An engine cage on a forestry machine needs a door on each side for daily checks. It must let cooling air through and keep hands out; the nearest hot part, the hose from the turbocharger to the charge air cooler, is 56 mm inside the right door.

Measured back from the hinge axis and up from the sill's top edge:

- Hinges: lift-off type, welded on, centred 137 and 567 mm up.
- The roof's skirt begins 650 mm up. Skirt and sill lie in the door's own plane.
- The front post ends 27 mm back. The rear post runs from 582 to 627 mm back. The door closes against both.
- Latch: a quarter-turn type for a 22.3 mm hole, 549 mm back and 337 mm up.
- Chips, rain, vibration, and one person lifting it off.
- 240 a year, one piece for both sides.

With mesh cut into the sheet itself, the door is one flat piece with no frame or welded grille. I use 3 mm S235, 602 x 640 mm. It leaves 5 mm to the sill and to the roof's skirt, and overlaps both posts.

The openings are staggered upright slots, 8 x 50 mm, with bars 6 mm wide between them. By the reach distances of ISO 13857 such slots need 20 mm behind them, and the hot charge air hose lies at 56 mm, out of a finger's reach. Round holes of 10 mm need the same 20 mm, but the laser would have to pierce some 1200 of them instead of 241 slots. Diamonds of 25 x 46 mm would pass more air, but they need 200 mm, 144 more than there is. The slots leave about 930 cm² of the door open, where the diamonds would leave 1360, so the engine's cooling is to be tested with them.

The mesh is split into two fields. Between them a plain strip at least 66 mm wide runs from low at the hinge side to high at the latch side, and keeps the sheet from racking. The sheet also stays plain round the latch hole and along the edges, where the hinges are welded.

Without folds the door can be turned over, so one laser program serves both sides.

The model in CadQuery:

```python
"""Cage door. x points back and z up; the hinge axis lies at x = -1097, the sill's top edge at z = 778."""

import math
import cadquery as cq

SHEET = 3
DOOR_X = (-1080, -478)
DOOR_Z = (783, 1423)
DOOR_LATCH = (-548, 1115)
DOOR_MESH = [[(-1028, 1372), (-1028, 835), (-985, 835), (-655, 1372)],
             [(-905, 835), (-518, 835), (-518, 1050), (-578, 1050), (-578, 1180), (-518, 1180), (-518, 1372), (-578, 1372)]]
MESH_PITCH, MESH_SLOT = (14, 56), (8, 50)  # such slots need 20 mm behind them; the hot charge air hose lies at 56
PANEL_HOLE = 22.3


def away(p, a, b):
    """How far a point lies from the straight edge between a and b."""
    (x, y), (u, v) = (p[0] - a[0], p[1] - a[1]), (b[0] - a[0], b[1] - a[1])
    t = min(1, max(0, (x * u + y * v) / (u * u + v * v)))
    return math.hypot(x - t * u, y - t * v)


def fits(x, y, r, edges):
    """Whether a slot's round end lies whole within a window's edges."""
    inside = sum((a[1] > y) != (b[1] > y) and x < a[0] + (b[0] - a[0]) * (y - a[1]) / (b[1] - a[1]) for a, b in edges) % 2
    return inside and min(away((x, y), a, b) for a, b in edges) > r - 1e-6


def mesh(window):
    """Staggered upright slots, as many as lie whole within a window."""
    (xs, ys), (w, h), spots = zip(*window), MESH_SLOT, []
    edges = list(zip(window, window[1:] + window[:1]))
    for column in range(int((max(xs) - min(xs)) / MESH_PITCH[0]) + 1):
        for row in range(int((max(ys) - min(ys)) / MESH_PITCH[1]) + 1):
            x, y = min(xs) + w / 2 + column * MESH_PITCH[0], min(ys) + h / 2 + (row + column % 2 / 2) * MESH_PITCH[1]
            if all(fits(x, y + s * (h - w) / 2, w / 2, edges) for s in (-1, 1)):
                spots.append((x, y))
    return spots


door = (
    cq.Workplane("XZ", origin=(0, SHEET / 2, 0))
    .moveTo(sum(DOOR_X) / 2, sum(DOOR_Z) / 2)
    .rect(DOOR_X[1] - DOOR_X[0], DOOR_Z[1] - DOOR_Z[0])
    .extrude(SHEET)
    .edges("|Y")
    .fillet(8)
    .pushPoints([spot for window in DOOR_MESH for spot in mesh(window)])
    .slot2D(MESH_SLOT[1], MESH_SLOT[0], 90)
    .pushPoints([DOOR_LATCH])
    .circle(PANEL_HOLE / 2)
    .cutBlind(SHEET)
)

result = door
```
